An air-bearing rotor needs its lower plate, which stops the rotor from lifting or tipping. Datum: the plate's upper face, on the axis.
- Above: a fixed sleeve whose land starts at 71 mm and ends at 108 mm across, over a 0.012 mm film fed at 5.5 bar.
- Shaft: 60 mm shoulder on the datum; pilot 27.97 mm across, 12 mm down, then a nose 24.99 mm across, to 17 mm down, which centres the motor hub; six M5 threads on a 42 mm circle, 11.5 mm deep; a 3 mm dowel at (0, 21) standing 3.5 mm down.
- Motor hub: its flat 75 mm flange bears 13 mm below the datum. Six M3 screws on a 66 mm circle, from 30 degrees, reach up 6.8 mm; a 3 mm dowel at (0, -21) stands 3.5 mm up.
- Around: a 110 mm bore, through which the plate is fitted from below.

Speed is 1,200 rpm and peak torque 1.37 N m. Make 200 a year.

Thickness follows from the hub's place, 13 mm. The diameter is free up to the bore: 106 mm leaves 2 mm all round for fitting and for the spent air, and after the edge break gives a land of 71 to 105 mm, 4,700 mm2.

If the full supply filled that land it would push down with 0.55 x 4,700 = 2.6 kN, or 430 N on each of six M5 screws, about 30 MPa. Their heads sink 6.5 mm from below, so the hub's flange lies flat over them. The M3 holes for the hub are blind and leave 4 mm under the upper face.

A 28 mm bore centres the plate on the shaft. The dowel holes are 3.2 mm, loose, because dowels only set the angle. The plate is 6061, turned and drilled, ground parallel under size, hard-anodised and lapped.

The part in CadQuery (millimetres):

```python
"""Thrust plate; z = 0 is its lower face, 13 below the brief's datum."""

import math
import cadquery as cq


def polar(radius, angle):
    return radius * math.cos(math.radians(angle)), radius * math.sin(math.radians(angle))


def bolt_circle(diameter, count, start=0):
    return [polar(diameter / 2, start + 360 * k / count) for k in range(count)]


PITCH = {2: 0.4, 3: 0.5, 4: 0.7, 5: 0.8, 6: 0.8}
CLEARANCE = {2: 2.4, 3: 3.4, 4: 4.5, 5: 5.5, 6: 6.6}
COUNTERBORE = {3: 6, 4: 7.5, 5: 9.5, 6: 13}
RUN_OUT = 2  # pitches drilled past a blind thread
DOWEL_SLIP_D, DOWEL_ROOM = 3.2, 4.5  # the drilled hole: a dowel only clocks what a pilot centres
EDGE = 0.5  # edge break and lead-in
PILOT_D = 28
SHAFT_SCREWS = bolt_circle(42, 6)
SHAFT_DOWEL, HUB_DOWEL = polar(21, 90), polar(21, 270)
PLATE_D, PLATE_T, PLATE_SCREW_SINK = 106, 13, 6.5
HUB_SCREWS = bolt_circle(66, 6, 30)
HUB_SCREW_THREAD = 8


def tap_drill(size):
    return round(size - PITCH[size], 1)


plate = (
    cq.Workplane("XY")
    .circle(PLATE_D / 2)
    .circle(PILOT_D / 2)
    .extrude(PLATE_T)
    .edges("%CIRCLE")
    .chamfer(EDGE)
)

# counterbored shaft screws, from the lower face
plate = (
    plate.pushPoints(SHAFT_SCREWS)
    .circle(COUNTERBORE[5] / 2)
    .cutBlind(PLATE_SCREW_SINK)
    .pushPoints(SHAFT_SCREWS)
    .circle(CLEARANCE[5] / 2)
    .cutBlind(PLATE_T)
)

# tapped hub screws, from the lower face
plate = (
    plate.pushPoints(HUB_SCREWS)
    .circle(3 / 2)
    .cutBlind(HUB_SCREW_THREAD)
    .pushPoints(HUB_SCREWS)
    .circle(tap_drill(3) / 2)
    .cutBlind(HUB_SCREW_THREAD + RUN_OUT * PITCH[3])
)

# dowels: the hub's from the lower face, the shaft's from the upper
plate = (
    plate.pushPoints([HUB_DOWEL])
    .circle(DOWEL_SLIP_D / 2)
    .cutBlind(DOWEL_ROOM)
    .copyWorkplane(cq.Workplane("XY", origin=(0, 0, PLATE_T)))
    .pushPoints([SHAFT_DOWEL])
    .circle(DOWEL_SLIP_D / 2)
    .cutBlind(-DOWEL_ROOM)
)

result = plate
```
